A robot's welding torch has an M22 × 1.5 shank that passes through an 8 mm aluminium web. This part pulls it tight from behind.
- It sits in a round recess, 37 mm across and 18 mm deep, and is reached from the open end. On one side recess and web are cut off, 14 mm from the shank's axis.
- The last 10 mm of that depth must stay free for the insulating boot of the power pin.
- The torch's collar in front is 35 mm across. A 150 N knock on the nozzle, 217 mm ahead of the web, tries to tip it out.
- The shank is slim insulated tube, so it must not be squeezed from the side.
- It is undone only when the torch mount is changed, with a hand tool.

With 1 mm of room round most of it, no open or ring spanner fits over a hexagon. So the nut is round, and a pin spanner turns it from the open end through two 3 mm holes on a 28.5 mm circle. They lie midway between thread and rim, with 1.75 mm of steel on each side.

It is 35 mm across, like the collar in front, so the web is clamped between equal faces. It is 8 mm high, which uses all the depth the boot leaves and gives 8 / 1.5 = 5.3 turns of thread.

If the torch tips over the web's cut edge, the knock pulls with 150 × 217 / 14 = 2.3 kN. That is little for five turns of M22 in C45. The nut is turned and threaded from bar, with small chamfers on the outer edges.

The part in CadQuery (millimetres):

```python
"""Torch nut."""

import cadquery as cq

MOUNT_THREAD = (22, 1.5)
TORCH_NUT = (35, 8)
SPANNER_HOLES = (3, 28.5)

nut = (
    cq.Workplane("XY")
    .circle(TORCH_NUT[0] / 2)
    .extrude(TORCH_NUT[1])
    .edges("%CIRCLE")
    .chamfer(0.3)
    .cut(cq.Workplane("XY").circle(MOUNT_THREAD[0] / 2).extrude(TORCH_NUT[1]))
    .cut(
        cq.Workplane("XY")
        .polarArray(SPANNER_HOLES[1] / 2, 0, 360, 2)
        .circle(SPANNER_HOLES[0] / 2)
        .extrude(TORCH_NUT[1])
    )
)

result = nut
```
